We need the tail of a toy puppy, 100,000 a year. It stands on the rump, wags loosely as the rump swings about twice a second, and gets bent 20° and pulled by children. A pull of 70 N straight up must not tear it or draw it out.

Datum is the middle of its seat, a flat about 10 mm across that leans 35° to the rear. A vertical socket goes down from there, 10.2 mm deep. It measures 6.0 mm fore-and-aft by 6.6 mm across at the bottom, with 2 mm corners, and widens upward by 0.8° a side. A steel pin, 3 mm across and 10 mm long, crosses the socket's lower end fore-and-aft, its axis 10.2 mm below the datum. There are 8 mm of free room under the pin. Above the seat, stay within 90 mm of height, and no more than 30 mm forward, where the head turns.

The tail has to bend in a child's hand and still hold 70 N, so it is one piece of TPE, 90 Shore A, with a strength of at least 15 MPa. The stem is the hinge: at 4.2 mm across it carries 70/13.9 = 5 MPa. Below it a foot of 9.4 mm spreads the load on the leaning seat.

The shank fills the 6 × 6.6 mm socket, whose unequal sides and corners keep the tail from turning. It runs on 5.5 mm below the pin's axis, so the pin has material to pull against. The cross hole is 2.6 mm for a 3 mm pin and sits 0.1 mm high, so the pin grips and draws the foot down. Beside the hole about 21 mm² remain, or 3.4 MPa.

It is injection moulded, parted on its middle plane, which suits the curl and its four tufts. A slide forms the cross hole. The shank's end is tapered to find the socket.

CAD program (CadQuery, mm):

```python
"""Tail, drawn in the toy's frame: X runs to the rear and Z up, and the middle of the seat lies at (25, 0, 74.7)."""

import math
import cadquery as cq

TAIL = (((25.5, 78.8), (28.7, 76.6), 2), ((27, 83), (32.3, 79), 2.8), ((29.8, 87.3), (37.6, 81.8), 3.6), ((32.4, 91.5), (42.3, 88.3), 4.2), ((33.3, 95.8), (44.4, 97), 4.6),
        ((32.6, 98.2), (41, 107), 5), ((30.5, 99.4), (33.5, 112.8), 5.3), ((26.5, 98.6), (26.8, 112.6), 5.5), ((22.8, 99.8), (22.8, 109.8), 4.2), ((20.8, 103), (20.8, 106.4), 1.4))
TUFTS = ((34.5, 110.8, 25, 11), (40.3, 104.5, 68, 12), (43.2, 95.8, 100, 13), (26.3, 110.6, -12, 10))  # x, z, slope, length
TUFT_W, TUFT_H = 6.4, 5.6
TAIL_ROOT, TAIL_LEAN, TAIL_FOOT_D, TAIL_STEM_D = (25, 0, 74.7), 35, 9.4, 4.2
TAIL_SHANK = (6, 6.6)
TAIL_END_Z = 59
TAIL_PIN_Z = 64.5
TAIL_DRAW = 0.2
PIN_D = 3
PIN_L = 10
LEAN_SIN, LEAN_COS = math.sin(math.radians(TAIL_LEAN)), math.cos(math.radians(TAIL_LEAN))
TAIL_PLANE = cq.Plane(TAIL_ROOT, (LEAN_COS, 0, -LEAN_SIN), (LEAN_SIN, 0, LEAN_COS))


def tail_section(inner, outer, half):
    """An oval across the tail, from its inner to its outer side."""
    a, b = cq.Vector(inner[0], 0, inner[1]), cq.Vector(outer[0], 0, outer[1])
    plane = cq.Plane((a + b) * 0.5, (0, 1, 0), (b - a).cross(cq.Vector(0, 1, 0)))
    reach = (b - a).Length / 2
    points = [(half * math.cos(k * math.pi / 6), reach * math.sin(k * math.pi / 6)) for k in range(12)]
    return cq.Workplane(plane).spline(points, periodic=True, makeWire=True).val()


def tuft(x, z, lean, length, count=9, around=20):
    """A domed tuft, lofted along its slope; it has its full width and height 1 mm before its middle."""
    s, c = math.sin(math.radians(lean)), math.cos(math.radians(lean))
    plane = cq.Plane((x, 0, z), (s, 0, c), (c, 0, -s))
    half = length / 2
    wires = []
    for k in range(count):
        turn = 0.08 + (math.pi - 0.16) * k / (count - 1)
        size = half * math.sin(turn) / math.sqrt(half ** 2 - 1)
        angles = [2 * math.pi * j / around - math.pi / 2 for j in range(around)]
        points = [(TUFT_H / 2 * size * math.cos(a), TUFT_W / 2 * size * math.sin(a)) for a in angles]
        section = cq.Workplane(plane).workplane(offset=-half * math.cos(turn))
        wires.append(section.spline(points, periodic=True, parameters=list(range(around + 1)), makeWire=True).val())
    return cq.Workplane(obj=cq.Solid.makeLoft(wires))


# The hole in the tail's shank: narrower than its pin, and a little higher
tail_eye = (
    cq.Workplane("YZ", origin=(TAIL_ROOT[0] - PIN_L / 2, 0, TAIL_PIN_Z + TAIL_DRAW / 2))
    .circle(PIN_D / 2 - TAIL_DRAW)
    .extrude(PIN_L)
)

stem, foot = TAIL_STEM_D / 2, TAIL_FOOT_D / 2

shank_outline = cq.Sketch().rect(*TAIL_SHANK).vertices().fillet(2)
shank_tip = cq.Sketch().rect(*[v - 1.2 for v in TAIL_SHANK]).vertices().fillet(1.4)
shank_lead = (
    cq.Workplane("XY", origin=(TAIL_ROOT[0], 0, TAIL_END_Z))
    .placeSketch(shank_tip, shank_outline.moved(cq.Location((0, 0, 1))))
    .loft(ruled=True)
)
above_foot = cq.Workplane(TAIL_PLANE).workplane(offset=0.2).box(40, 40, 40, centered=(True, True, False))
shank = (
    cq.Workplane("XY", origin=(TAIL_ROOT[0], 0, TAIL_END_Z + 1))
    .placeSketch(shank_outline)
    .extrude(19)
    .union(shank_lead)
    .cut(above_foot)
    .cut(tail_eye)
)

seat = (
    cq.Workplane(cq.Plane(TAIL_ROOT, (LEAN_COS, 0, -LEAN_SIN), (0, -1, 0)))
    .polyline([(0, 0), (foot, 0), (foot, 0.7), (foot - 1.7, 1.5), (stem, 2.8), (stem, 4), (stem - 0.5, 6), (0, 6)])
    .close()
    .revolve(360, (0, 0), (0, 1))
)

tail = cq.Workplane(obj=cq.Solid.makeLoft([tail_section(*row) for row in TAIL]))
for row in TUFTS:
    tail = tail.union(tuft(*row))
tail = tail.union(seat).union(shank)

result = tail
```
